Two of these, 600 a year, close the open ends of a trough-shaped roof pan on an air-shower booth, 700 mm either side of the booth's middle. Above the pan's underside, its floor's upper face is at 1.2 and its side walls, with inner faces 997.6 apart, end at 113.8 in lips that turn 22 inward from the booth's 1000 mm depth. A lid of 2.6 kg rests level with those lips and is held at this end by two M4 screws from above, 12 in from the end and 160 either side of the middle; the outside faces a building wall, and dust must stay out.

The pan has walls on two sides only, so its ends need a wall that also gives the lid an edge to rest on. A channel does both. I laser-cut it from 1.2 mm stainless 304, the grade that welds to a stainless roof without a rust risk, and fold it twice.

- **Lower flange:** 20 mm wide, it lies on the pan's floor for welding.
- **Upper flange:** 22 mm wide, with its top at 113.8, it continues the pan's lips, so the lid lies flat all round. Its two 5.4 mm holes take pressed-in M4 nuts, because the roof is closed from above. They sit 12 mm from the outer face and 10 from the free edge.
- **Web:** the flanges are 952 mm long and stop 2 mm short of the lips. The web alone runs on 22.3 mm at each end, under the lips, and so closes the corners but for slits of 1.2 mm above, 2.4 below and 0.5 at the side walls, which still need sealing. It is 996.6 long, as a web of 997.6 would fill the space between those walls exactly, and a pan folded slightly narrow wouldn't take it.

The lid puts only some 13 N on it, half its weight, so the sheet needs no further stiffening.

CAD program (FreeCAD, mm):

```python
"""Roof end."""

import FreeCAD as App
import Part
from FreeCAD import Vector

WIDTH = 1400
DEPTH = 1000
SHEET = 1.2
BEND = 2 * SHEET  # what a square bend takes of each leg
FLANGE = 20
ROOF_H = 115
CLINCH_HOLE = {4: 5.4, 5: 6.4, 6: 8.7}
ROOF_LIP = 22
RIB_L = 952
WEB_PLAY = 0.5  # at each end of the web, for a pan folded slightly narrow
LID_SCREW_INSET = 12
LID_SCREW_Y = 160

LID_EDGE_X = WIDTH / 2 - LID_SCREW_INSET
END_SCREWS = [Vector(LID_EDGE_X, y, ROOF_H) for y in (-LID_SCREW_Y, LID_SCREW_Y)]


def pierce(shape, spots, d, reach=5):
    return shape.cut([Part.makeCylinder(d / 2, 2 * reach, spot - Vector(0, 0, reach)) for spot in spots])


def folded(points, t=SHEET):
    """Section of a folded sheet: one face runs through the points, and the metal lies to their left."""
    path = [Vector(px, 0, pz) for px, pz in points]
    ways = [(b - a).normalize() for a, b in zip(path, path[1:])]
    lefts = [Vector(-way.z, 0, way.x) for way in ways]
    reach = 2 * t  # every bend is a square one to the left
    sides = []
    for side in (0, t):
        edges = []
        start = path[0] + lefts[0] * side
        for k, corner in enumerate(path[1:-1]):
            into = corner - ways[k] * reach + lefts[k] * side
            centre = corner + (lefts[k] - ways[k]) * reach
            middle = centre + (ways[k] - lefts[k]).normalize() * (reach - side)
            edges.append(Part.LineSegment(start, into).toShape())
            start = corner + ways[k + 1] * reach + lefts[k + 1] * side
            edges.append(Part.Arc(into, middle, start).toShape())
        edges.append(Part.LineSegment(start, path[-1] + lefts[-1] * side).toShape())
        sides.append(edges)
    first, last = [Part.LineSegment(path[end], path[end] + lefts[end] * t).toShape() for end in (0, -1)]
    return Part.Face(Part.Wire(sides[0] + [last] + sides[1][::-1] + [first]))


x, top, web_end = WIDTH / 2, ROOF_H - SHEET, DEPTH / 2 - SHEET - WEB_PLAY
section = folded([(x - FLANGE, SHEET), (x, SHEET), (x, top), (x - ROOF_LIP, top)])
end = section.translated(Vector(0, -RIB_L / 2, 0)).extrude(Vector(0, RIB_L, 0))
# the web runs on under the pan's lips
web = Part.makeBox(SHEET, 2 * web_end, top - SHEET - 2 * BEND, Vector(x - SHEET, -web_end, SHEET + BEND))
end = end.fuse(web).removeSplitter()
end = pierce(end, END_SCREWS, CLINCH_HOLE[4])

result = end
Part.show(result)
```
